- Closes the film end of a small projector's lens barrel and keeps three lenses pressed together.
- Barrel: black ABS. Its bore is 15.3 mm at the open end and narrows to 15.1 mm near the last lens.
- The last lens's flat rim lies 3.3 mm inside the open end. The lens is 15 mm across; its curve starts at 11 mm diameter and bulges 3.04 mm toward the open end.
- Nothing may stand out of the barrel, which moves close above the film.
- Light comes from a 14 mm film picture in front of the open end, narrowing toward the lens. Stray reflections spoil the dark sky.
- Never opened again after assembly.
- Needed: 100,000 a year.

A glued ring is enough, since the barrel stays closed; a thread would only add cost. Black ABS bonds to the barrel's ABS and swallows stray light.

The ring is 3.3 mm high, so it ends flush with the barrel. The lens bulges 3.04 mm and stays 0.26 mm inside that end, where it cannot touch anything. The outside tapers from 15.2 to 14.9 mm to follow the bore, with 0.05 mm round it at the mouth for glue.

The inside is a cone. At the lens it is 11.6 mm wide, which clears the curve and leaves a broad flat face on the rim. Toward the film it opens to 13 mm, because the light is wider there. The cone also lets the ring slip off its core, so a plain two-part mould makes it.

The part in CadQuery (millimetres):

```python
"""Retainer."""

import cadquery as cq

IMAGING = (-11.8, 5, 6.5, 5.5, 1)
IMAGING_R = 7.5
RETAINER_H = 3.3


result = (
    cq.Workplane("XZ")
    .polyline([
        (IMAGING_R - 1, 0),
        (IMAGING_R + 0.1, 0),
        (IMAGING_R - 0.05, RETAINER_H),
        (IMAGING[3] + 0.3, RETAINER_H),
    ])
    .close()
    .revolve(360, (0, 0, 0), (0, 1, 0))
)
```
